- Third of four panels, counted from the foot, in a model yacht's mainsail.
- Datum: the luff line, at the middle of the lower seam; u runs aft along the cloth, v up.
- Seams with the panels below and above are level, at v = 0 and 259; they are taped and sewn.
- The panel below reaches u = 256 at its seam, the one above 172 at its own.
- Both neighbours are curved to a radius of 620 mm about an upright axis, and lie on the same side of this panel.
- The luff edge stays 2 mm behind the luff line; one cloth tab ties it there at v = 137.
- An 80 x 4 mm batten lies at the leech, at v = 198.
- Wind to 5 m/s presses on it with about 1 N.
- Wet, sunlit; one needed each year.

With only 1 N on it, the panel needs to hold its shape more than to be strong. Sailcloth 0.2 mm thick is light enough to fill in a weak wind.

It is cut flat as a four-sided piece, 265 mm high. That is the distance between the seams plus 3 mm at each, so every joint has a 6 mm lap for tape and stitches. The width falls from about 255 mm at the bottom to 169 at the top, and the leech runs nearly straight between its neighbours' ends.

The cloth is then curved over a form to the neighbours' 620 mm radius. Across the lower edge this gives a hollow of 255² / (8 x 620) = 13 mm. As the curve goes one way only, the flat pattern needs no darts, and the seams close without puckers.

CAD program (build123d, mm):

```python
"""Main upper panel. The luff line is the z axis, and the middle of the lower seam, the brief's v = 0, lies at z = 529."""

import math
from build123d import *

MAST_TOP = 1766
CAMBER = 620
CLOTH = 0.2
LAYER = CLOTH + 0.03  # cloth and seam tape
LUFF, LAP, EYELET_D = 2, 6, 2
MAIN_FOOT = [(LUFF, 6), (110, 6), (210, 12), (300, 20), (381, 25)]
MAIN_LEECH = [MAIN_FOOT[-1], (364, 165), (339, 270), (256, 530), (173, 785), (88, 1065), (34, 1205), (19, 1238)]
MAIN_SEAMS = (266, 529, 788)
MAIN_EYES = {"tack": (10, 14), "clew": (373, 33), "head": (10, 1230)}
JIB_FOOT = [(LUFF, 10), (115, 58), (215, 100), (302, 142)]
JIB_LEECH = [JIB_FOOT[-1], (248, 316), (187, 513), (119, 721), (63, 895), (13, 1038)]
JIB_SEAMS, JIB_SEAM_SLOPE = (208, 436, 668), 0.43
JIB_EYES = {"tack": (9, 22), "clew": (292, 148), "head": (8, 1028)}
UP = (Align.CENTER, Align.CENTER, Align.MIN)
ALONG_Y = Rot(-90, 0, 0)
CUT = Mode.SUBTRACT


def on_sail(u, v, layer=0):
    """On the cloth, with x along it and y toward its hollow side."""
    return Pos(0, CAMBER, v) * Rot(0, 0, math.degrees(u / CAMBER)) * Pos(0, layer * LAYER - CAMBER, 0)


def bore(place, d, length, align=UP):
    """Cuts a hole along the z of a place in the part that is being built."""
    with Locations(place):
        Cylinder(d / 2, length, align=align, mode=CUT)


def cross_hole(place, d, length=20):
    bore(place, d, length, Align.CENTER)


SAILS = {"main": (MAIN_FOOT, MAIN_LEECH, MAIN_SEAMS, 0, MAIN_EYES), "jib": (JIB_FOOT, JIB_LEECH, JIB_SEAMS, JIB_SEAM_SLOPE, JIB_EYES)}


def sail_outline(sail):
    foot, leech, _, _, eyes = SAILS[sail]
    with BuildSketch() as sketch:
        with BuildLine():
            Spline(*foot)
            Spline(*leech)
            Polyline(leech[-1], (LUFF, leech[-1][1]), foot[0])
        make_face()
        with Locations(*eyes.values()):
            Circle(EYELET_D / 2, mode=CUT)
    return sketch.sketch


def panel_pattern(sail, k):
    """The k-th panel from the foot, with its laps, and its layer: the panels lie to port and starboard in turn."""
    _, leech, seams, slope, _ = SAILS[sail]
    edges, wide = (-200, *seams, leech[-1][1] + 20), leech[0][0] + 20
    low, high = edges[k] - LAP / 2, edges[k + 1] + LAP / 2
    with BuildSketch() as sketch:
        add(sail_outline(sail))
        Polygon((0, low), (wide, low + slope * wide), (wide, high + slope * wide), (0, high), align=None, mode=Mode.INTERSECT)
    return sketch.face(), k % 2


def cambered(pattern, layer, thick=CLOTH):
    """A flat pattern laid round the sail's camber."""
    radius = CAMBER - layer * LAYER
    neutral, middle = radius - thick / 2, pattern.bounding_box().center().X
    view = Plane(Pos(0, CAMBER, 0) * Rot(0, 0, math.degrees(middle / neutral)) * Rot(90, 0, 0))
    with BuildPart() as part:
        with BuildSketch(view):
            with BuildLine():
                for edge in pattern.outer_wire().edges():
                    points = [(neutral * math.sin((p.X - middle) / neutral), p.Y) for p in edge.positions([k / 12 for k in range(13)])]
                    straight = any(max(v) - min(v) < 1e-6 for v in zip(*points))
                    Line(points[0], points[-1]) if straight else Spline(*points)
            make_face()
        extrude(amount=CAMBER + 5, dir=view.z_dir)
        with BuildSketch(Plane.XY.offset(-10)):
            with Locations((0, CAMBER)):
                Circle(radius)
                Circle(radius - thick, mode=CUT)
        extrude(amount=MAST_TOP, mode=Mode.INTERSECT)
        for eyelet in pattern.inner_wires():
            u, v, _ = eyelet.bounding_box().center()
            cross_hole(on_sail(u * CAMBER / neutral, v) * ALONG_Y, EYELET_D, 4)
    return part.part


result = cambered(*panel_pattern('main', 2))
```
